The station stands on four levelling feet. Your part connects one foot to one corner post.

Seen from the post's axis, with the ground as z = 0:
- The post is a mild steel tube, 40 mm square with a 2 mm wall. It ends at z 60 and is open below.
- The foot has an M16 stud on the same axis, reaching up to z 90. Its base and nut need the space up to z 30.

In a storm a foot can see 2.8 kN downward or 1.1 kN upward, together with 1.0 kN sideways. The installer turns the stud to level the station, also years later. Outdoors, close to wet ground. We need 240 a year.

A 2 mm tube wall cannot hold an M16 thread, so the post gets a solid end. It is a 40 mm length of 40 x 16 mm flat bar in S235, the same steel as the post, so it welds on directly and its sides are flush with the tube.

The thickness gives the thread one full diameter of length, 16 mm or eight turns. That suits both the pull of 1.1 kN and the tilting that the side force puts on the stud. The plate's underside is at z 44, which leaves 14 mm above the foot's nut for adjustment.

The tapped hole runs right through, because the stud passes on into the hollow post. Sawing, one hole and a tap are all the work, with no blank to cut from sheet of this thickness. The thread is masked when the frame is coated, so that the foot still turns. Masking leaves bare steel, which would rust onto the stud so close to wet ground. The thread is therefore filled with waterproof grease before the foot is screwed in, and the stud is greased again whenever the station is levelled.

CAD program (CadQuery, mm):

```python
"""Foot plate. Here z = 0 is its underside, 44 mm above the ground."""

import cadquery as cq

TUBE = 40
FOOT_PLATE_T = 16

result = (
    cq.Workplane("XY")
    .rect(TUBE, TUBE)
    .circle(16 / 2)
    .extrude(FOOT_PLATE_T)
)
```
